- Carries the steering pin of a walk-behind glass lifter in the machine's rear beam.
- Heights are from the floor, on the steering axis.
- The beam's two 10 mm deck plates lie at 440 to 450 and 615 to 625 mm.
- Two 45 x 75 x 20 taper roller bearings sit with their cone backs outward, at 434 and 619 mm. Their outer rings push toward each other.
- A 60 x 75 x 7 shaft seal closes each end.
- The pin is 45 mm in diameter between the bearings. A steering bracket turns above, from 629 mm up.
- Load: 8.5 kN upward, up to 125 mm off the axis, together with 2.4 kN sideways at floor level.
- Motion: 80° each way, by hand. Mud and water from below.
- 150 needed each year.

The load tips the pin with 8.5 × 0.125 + 2.4 × 0.444 = 2.1 kN·m. Over the 165 mm between bearing centres that is about 13 kN sideways at the top, so the seats must stay in line. A single S355 tube joins both deck plates. It is turned, welded in, and has its two seats bored to size only then.

It runs from 425 to 627 mm, leaving 2 mm under the bracket. Each seat is nominally 75 mm with a light press fit, and is deep enough for bearing and seal together: 29 mm below and 28 above.

Between the seats the bore drops to 68 mm. The 3.5 mm shoulders at 454 and 599 mm take the inward thrust of the outer rings.

With 86 mm outside, the wall is 5.5 mm at the seats and 9 mm between them.

The model, in build123d:

```python
"""Kingpin housing."""

from math import atan2, cos, degrees, dist, hypot, radians, sin, tan
from build123d import *

SEAT_GRIP = 0.015
HOUSING_D, HOUSING_Z, TAPER, SEAL_W = 86, (425, 627), (45, 75, 20), 8  # 32009 taper roller bearings
BEARING_ZS = (HOUSING_Z[0] + SEAL_W + 1, HOUSING_Z[1] - SEAL_W - TAPER[2])


def polar(r, angle, about=(0, 0)):
    return about[0] + r * cos(radians(angle)), about[1] + r * sin(radians(angle))


def heading(a, b):
    return degrees(atan2(b[1] - a[1], b[0] - a[0]))


def closed(arcs, plane=Plane.XY):
    """A face from (start, middle, end) arcs and (point,) corners, joined by straight lines."""
    with BuildSketch(plane) as sketch:
        with BuildLine():
            for arc, following in zip(arcs, arcs[1:] + arcs[:1]):
                if len(arc) == 3:
                    ThreePointArc(*arc)
                if dist(arc[-1], following[0]) > 1e-6:
                    Line(arc[-1], following[0])
        make_face()
    return sketch.sketch


def outline(corners, plane=Plane.XY):
    """A polygon of (x, y) corners; (x, y, r) rounds that corner."""
    arcs = []
    for before, corner, after in zip(corners[-1:] + corners, corners, corners[1:] + corners[:1]):
        if len(corner) == 2 or not corner[2]:
            arcs.append([corner[:2]])
            continue
        a, b, r = heading(corner, before), heading(corner, after), corner[2]
        half = ((b - a + 180) % 360 - 180) / 2
        run = r / tan(radians(abs(half)))
        arcs.append([polar(run, a, corner), polar(hypot(run, r) - r, a + half, corner), polar(run, b, corner)])
    return closed(arcs, plane)


def spin(profile, mode=Mode.ADD):
    """Revolves (radius, z) corners about Z."""
    revolve(outline(profile, Plane.XZ), Axis.Z, mode=mode)


KING_SEAT = (TAPER[1] - SEAT_GRIP) / 2
KINGPIN_HOUSING = [(KING_SEAT + 0.5, HOUSING_Z[0]), (HOUSING_D / 2 - 1, HOUSING_Z[0]), (HOUSING_D / 2, HOUSING_Z[0] + 1), (HOUSING_D / 2, HOUSING_Z[1] - 1), (HOUSING_D / 2 - 1, HOUSING_Z[1]),
                   (KING_SEAT + 0.5, HOUSING_Z[1]), (KING_SEAT, HOUSING_Z[1] - 0.5), (KING_SEAT, BEARING_ZS[1]), (34, BEARING_ZS[1]), (34, BEARING_ZS[0] + TAPER[2]),
                   (KING_SEAT, BEARING_ZS[0] + TAPER[2]), (KING_SEAT, HOUSING_Z[0] + 0.5)]

with BuildPart() as p:
    spin(KINGPIN_HOUSING)

result = p.part
```
